A folding razor's handle has two dyed birch laminate scales. This part joins them at the butt and stops the steel holder as it shuts. Datum: pivot axis at (0, 0), butt towards -x, mm.

- The scales stand 3.1 mm apart. Their butt outline has corners at (-113.3, 6.5), radius 5.2, and (-114.6, -4.7), radius 6.2. From there the sides run towards (-47.5, 0) and (-54, -17.5). The joint must end flush.
- A 2.5 mm rivet tube passes at (-107, 0).
- The shut holder's nose, 2.1 mm thick and thinner at its lip, runs straight from (-101.5, -0.1) to (-100.8, -3.1). It turns there with a 2 mm radius into a lip that rises 5 degrees towards the butt.
- The blade's sharp corner can reach (-98.2, -4.5) and swings about the pivot. It must touch nothing.
- Closing force at the nose: 30 N.
- Wet use, with soap and alcohol. 50,000 a year.

The part has to carry the nose and keep away from the blade, although the two are only a few millimetres apart.

I use the scales' own birch laminate. It takes the same glue, sands flush with them and shrinks as they do. It is faced to 3.1 mm, drilled 2.6 mm for the tube and routed to the scales' outline.

The front face is a cradle that copies the slope and the 2 mm radius of the nose, so that the steel lands on an area and not on a point. I estimate 2.5 mm² of bearing, so 30 N gives 12 MPa, to be tested.

The cradle follows the lip only as far as (-98.7, -3.3), then turns away towards the back. That corner lies 98.7 mm from the pivot, and the blade's corner swings at 98.3 mm, which leaves 0.4 mm for play at the pivot. The corner is rounded by 0.3 mm.

The model, in FreeCAD:

```python
"""Spacer."""

import FreeCAD as App
import Part
from FreeCAD import Vector

BLADE_W = 11
BLADE_T = 0.1
BLADE_Y = -1.7
EXPOSURE = 0.8
PLATE_T = 1
NOSE_X = -102
LIP_Y = BLADE_Y - BLADE_W + EXPOSURE
CHIN_X, CHIN_Y, CHIN_R = -100.1, -6.5, 2  # the nose slopes back to the lip
OPEN_ANGLE = 34.4
RIVET_X = -107
HANDLE_CORNERS = [  # x, y, radius: from the butt along the back to the pivot end, and home along the belly
    (-113.3, 6.5, 5.2), (-114.6, -4.7, 6.2), (-54, -17.5, 230), (11.7, -3.4, 6.2), (12, 6.3, 4), (-47.5, 0, 300)]
SPACER_FACE = [  # along the shut holder: a cradle of the chin's own shape, which ends short of the blade
    (2 * NOSE_X - CHIN_X, 2 * CHIN_Y - LIP_Y, 0), (CHIN_X, LIP_Y, CHIN_R), (-98, LIP_Y, 0.3), (-98.2, -14.5, 1.5), (-106, -17.5, 0)]
RIVET_HOLE = 2.6
WASHER_T = 0.5
GAP = 2 * (WASHER_T + PLATE_T) + BLADE_T
FOLD_SHUT = 29.4


def rounded(corners, thickness):
    """A plate from corners (x, y, radius)."""
    points = [Vector(x, y, 0) for x, y, radius in corners]
    plate = Part.Face(Part.makePolygon(points + points[:1])).extrude(Vector(0, 0, thickness))
    for x, y, radius in corners:
        if radius:
            middle = Vector(x, y, thickness / 2)
            edge = min(plate.Edges, key=lambda e: e.CenterOfMass.distanceToPoint(middle))
            plate = plate.makeFillet(radius, [edge])
    return plate


cradle = rounded([(2 * RIVET_X, 0, 0), *SPACER_FACE[::-1]], GAP).rotated(
    Vector(0, 0, 0), Vector(0, 0, 1), FOLD_SHUT - OPEN_ANGLE)
rivet_hole = Part.makeCylinder(RIVET_HOLE / 2, GAP, Vector(RIVET_X, 0, 0))

result = rounded(HANDLE_CORNERS, GAP).common(cradle).cut(rivet_hole)
Part.show(result)
```
